An encoder's infrared LED has a metal can that is electrically live, and it sits in a metal housing. This part holds the LED on its axis and keeps the two apart.

- Datum: the underside of the LED's rim; the light goes toward minus.
- LED: can 4.7 mm across, reaching to -6; rim 5.4 mm across and 0.5 mm thick, from 0 upward.
- Housing: a 7 mm round socket, open at the minus end. At 0 it narrows to 6 mm, which is the stop.
- The lens end must stay clear, with a glass mask at -6.5.
- No load beyond handling and gluing.
- The closed housing stands in air of up to 50 °C and holds about 1 W.
- 10,000 a year.

An insulator that stays stiff in a warm housing is wanted, in numbers that pay for a small mould, so it is a plain sleeve injection moulded in PBT-GF30.

Outside it is 6.9 mm at the wide end, which enters the 7 mm socket first and stops on the ledge. The bore is 4.8 mm, so the can has 0.05 mm of play a side for glue. The LED's rim rests on the end face, which sets its height without a gauge.

The sleeve is 5 mm long, so the last millimetre of the can, with the lens, stands free; there 1.15 mm of air separates can and socket. A draft of 0.5 degrees narrows the outside to 6.8 mm and lets the part leave the mould. The wall stays close to 1 mm all along, and there are no undercuts.

The model, in FreeCAD:

```python
"""LED holder. A sleeve that centres the LED's live can and keeps it off the housing. The can's rim rests on z = 0."""

import math

import FreeCAD as App
import Part
from FreeCAD import Vector

HOLDER_OD, HOLDER_ID, HOLDER_L, DRAFT = 6.9, 4.8, 5, 0.5

tip_r = HOLDER_OD / 2 - HOLDER_L * math.tan(math.radians(DRAFT))
sleeve = Part.makeCone(tip_r, HOLDER_OD / 2, HOLDER_L, Vector(0, 0, -HOLDER_L))
bore = Part.makeCylinder(HOLDER_ID / 2, HOLDER_L + 2, Vector(0, 0, -HOLDER_L - 1))
holder = sleeve.cut(bore)

result = holder
Part.show(result)
```
